- Grips the sheath of a charging cable inside a plug's handle, so that a 300 N tug never reaches the wires.
- Cables: 10 to 21 mm; at least 2 mm of squeeze on each.
- Datum: midpoint between its two seats, which lie 26.5 mm apart across the cable.
- Two 2.9 x 19 mm thread-forming screws hold it down; they still hold when backed off 6.4 mm.
- The cable slopes 28° to the seats and lies on ribs about 11.6 mm below the datum, measured square to the cable.
- Fixed abutments stand 4.15 mm behind the datum and take the rearward pull.
- Room above the seats: 33 mm across, 20 mm high at the middle.
- The installer has only a screwdriver. 30,000 a year.

Backing the screws off by 6.4 mm opens the jaw by 6.4 x cos 28°, about 5.6 mm, and the cables span 11 mm, so one jaw cannot do it. I put a jaw on each face and let the installer turn the clamp over. The arch closes from 19 to 13.4 mm and takes the thick cables; the back closes from 13.6 to 8 mm and takes the thin ones. Cables between 13.6 and 15.4 mm go under the back, which already presses on them as the screws start, so no size falls between the two.

Both hollows slope at 28° with the cable. The arch has one tooth and the back two, each 0.8 mm high, to bite the sheath without cutting it.

Glass-filled nylon keeps the 4.5 mm ears stiff under the screw heads. The clamp is 32.5 mm long, 11.4 mm high and 8 mm wide, which leaves 0.15 mm to the abutments. The back is cored out between its teeth, and everything draws in a straight-pull mould. The hold at 300 N is to be tested on smooth sheaths.

The model, in build123d:

```python
"""Cable clamp. Its origin lies between its feet; the cable runs along y, and both hollows slope with it."""

import math
from build123d import *

DRAFT = 1
BLEND = 0.6
HEAD_AT = 36.5
SEAM = [(HEAD_AT, 0), (60, 0), (87, 2.5), (122, 11.5), (160, 25), (188, 38), (206, 48)]
TAIL_AT = 187.5
TAIL_ANGLE = 28
CLEAR_D = 3.3
CABLE_D, ARCH_GAP, BACK_GAP = 21, 13.4, 8  # the gaps lie between tooth and the ribs under the cable, square to the cable
CLAMP_AT = 160
CLAMP_PITCH = 26.5
CLAMP_PROUD = 1.4
CLAMP_L, CLAMP_W, CLAMP_H, CLAMP_CORNER, CLAMP_EAR, CLAMP_BRIDGE = 32.5, 8, 12, 2.5, 4.5, 19
CLAMP_BACK_D, CLAMP_CORE_W, CLAMP_CORE_Z, TOOTH_H, TOOTH_W, TOOTH_PITCH = 60, 2.6, 5.2, 0.8, 1.8, 5.8
GROMMET_BORE = 24


def along(curve, at):
    """The size at a depth, on a smooth curve that never overshoots its points."""
    rates = [(b[1] - a[1]) / (b[0] - a[0]) for a, b in zip(curve, curve[1:])]
    slopes = [rates[0], *(2 * p * q / (p + q) if p * q > 0 else 0 for p, q in zip(rates, rates[1:])), rates[-1]]
    k = sum(point[0] <= at for point in curve[1:-1])
    (start, a), (end, b) = curve[k:k + 2]
    t = (at - start) / (end - start)
    return a + (b - a) * t * t * (3 - 2 * t) + (end - start) * t * (1 - t) * ((1 - t) * slopes[k] - t * slopes[k + 1])


def seam_y(at):
    return -along(SEAM, at)


def screw_plane(x, at, drop):
    """A plane parallel to the clamp's seats, so far below the seam between the handle's halves, looking down."""
    return Plane((x, seam_y(at) - drop, -at), x_dir=(1, 0, 0), z_dir=(0, -1, 0))


TAIL = Plane((0, seam_y(TAIL_AT), -TAIL_AT), x_dir=(1, 0, 0), z_dir=Vector(0, 0, 1).rotate(Axis.X, -TAIL_ANGLE))
CABLE_FLOOR = TAIL.shift_origin(TAIL.from_local_coords((0, -GROMMET_BORE / 2)))
CLAMP_SEAT = screw_plane(0, CLAMP_AT, -CLAMP_PROUD).reverse()


def drafted(plane, d, length, draft=DRAFT):
    """A round boss or core pin of diameter d on the plane, narrowing along its length."""
    plane = plane if length > 0 else plane.reverse()
    return Solid.make_cone(d / 2, d / 2 - abs(length) * math.tan(math.radians(draft)), abs(length), plane)


def jaw(d, gap, teeth=(0,)):
    """The room under a hollow of the clamp, whose teeth stand so far over the cable's floor."""
    seat, root = CABLE_FLOOR.to_local_coords(CLAMP_SEAT.origin), d + 2 * TOOTH_H
    tooth = [(root, -TOOTH_W / 2 - TOOTH_H), (d, -TOOTH_W / 2), (d, TOOTH_W / 2), (root, TOOTH_W / 2 + TOOTH_H)]
    room = turned([(0, -CLAMP_H), (root, -CLAMP_H), *((size, at + z) for at in teeth for size, z in tooth), (root, CLAMP_H), (0, CLAMP_H)])
    middle = Pos(0, gap - d / 2, seat.Z + (gap - seat.Y) * math.tan(math.radians(TAIL_ANGLE)))
    return CLAMP_SEAT.location.inverse() * CABLE_FLOOR.location * middle * room


def turned(points):
    """A solid of revolution about z from (diameter, z) points."""
    with BuildPart() as p:
        with BuildSketch(Plane.XZ):
            with BuildLine():
                Polyline([(d / 2, z) for d, z in points], close=True)
            make_face()
        revolve()
    return p.part


with BuildPart() as p:
    with BuildSketch():
        RectangleRounded(CLAMP_L, CLAMP_W, CLAMP_CORNER)
    extrude(amount=CLAMP_H, taper=DRAFT)
    with BuildSketch(Plane.XZ) as side:
        Rectangle(CLAMP_L + 2, CLAMP_EAR, align=(Align.CENTER, Align.MIN))
        with Locations((0, CLAMP_EAR)):
            Trapezoid(CLAMP_BRIDGE, CLAMP_H - CLAMP_EAR, 80, align=(Align.CENTER, Align.MIN))
        fillet(side.vertices().group_by(Axis.Y)[1].sort_by(Axis.X)[1:3], BLEND)
    extrude(amount=CLAMP_W, both=True, mode=Mode.INTERSECT)
    add(jaw(CABLE_D, ARCH_GAP), mode=Mode.SUBTRACT)
    # the back, cored out between its two teeth
    add(Pos(0, 0, CLAMP_EAR) * Rot(X=180) * jaw(CLAMP_BACK_D, BACK_GAP, (-TOOTH_PITCH / 2, TOOTH_PITCH / 2)), mode=Mode.SUBTRACT)
    with BuildSketch(Plane.XY.offset(CLAMP_CORE_Z)):
        Rectangle(CLAMP_L, CLAMP_CORE_W)
    extrude(amount=CLAMP_H, taper=-DRAFT, mode=Mode.SUBTRACT)
    with GridLocations(CLAMP_PITCH, 0, 2, 1):
        add(drafted(Plane.XY, CLEAR_D, CLAMP_EAR), mode=Mode.SUBTRACT)

result = p.part
```
